An air cylinder drives a tray-feeding carriage. This part joins the cylinder to the last bar of the carriage and also holds the rod that stops the forward stroke.

Datum: the slot line on the bar's face, at the machine's centre line.
- The bar is 30 mm high and takes M6 slot nuts anywhere along the slot.
- The cylinder's floating joint lies at y = 14, 37.5 mm above the slot. It has a 20 mm round body. Its flange, on the bar's side, has two M4 screws 16 mm to either side.
- An M8 threaded stop rod lies at y = -53, on the slot line.
- The cylinder pushes with 314 N toward the bar and pulls with 235 N. At the end of the push the stop rod pulls back with up to 314 N.
- Room in front of the bar's face, where the joint passes: 13 mm.
- 10 a year, damp air.

Everything here lies in one plane, so a flat plate does it: 8 x 120 x 70 mm in 6061 aluminium, sawn from flat bar, drilled and tapped on the mill, then anodised. It leaves 5 mm of the room free.

It covers the bar's full height and stands 40 mm above it, to reach the joint. A 21 mm hole clears the joint's body, and the two M4 threads run right through, twice their diameter. Two M6 screws at y = -25 and 35 straddle the push line. The stop rod gets its M8 thread in the plate itself.

The stop load is the worst. It acts 28 mm from the nearer M6 screw: 314 x 28 = 8.8 N m. Across the 70 mm height, less the screw hole, that gives 13 MPa. The pull on the joint bends the plate at the screw line with 235 x 37.5 = 8.8 N m, about 8 MPa. So the thread lengths, and not bending, set the 8 mm.

CAD program (CadQuery, mm):

```python
"""Push plate. The face on the last bar is at x = 0, the bar's slot at z = 0."""

import cadquery as cq

CLEARANCE = {3: 3.4, 4: 4.5, 5: 5.5, 6: 6.6, 8: 9}
FEED_CYL_HEIGHT = 25
ROD_Z = 885
FEED_Y = 14
FEED_PLATE = (80, 100, 10)
PUSH_PLATE, PUSH_PLATE_Y, PUSH_SCREWS_Y = (8, 120, 70), -10, (-25, 35)
FLOAT_HOLE = 21
FLOAT_SCREWS_Y = (-16, 16)
FEED_Z = ROD_Z + 15 + FEED_PLATE[2] + FEED_CYL_HEIGHT / 2
FRONT_STOP_Y = -53

thick, width, height = PUSH_PLATE
plate = (
    cq.Workplane("YZ")
    .moveTo(PUSH_PLATE_Y, height / 2 - 15)
    .rect(width, height)
    .pushPoints([(y, 0) for y in PUSH_SCREWS_Y])
    .circle(CLEARANCE[6] / 2)
    .pushPoints([(FEED_Y, FEED_Z - ROD_Z)])
    .circle(FLOAT_HOLE / 2)
    .pushPoints([(FEED_Y + y, FEED_Z - ROD_Z) for y in FLOAT_SCREWS_Y])
    .circle(4 / 2)
    .pushPoints([(FRONT_STOP_Y, 0)])
    .circle(8 / 2)
    .extrude(-thick)
)

result = plate
```
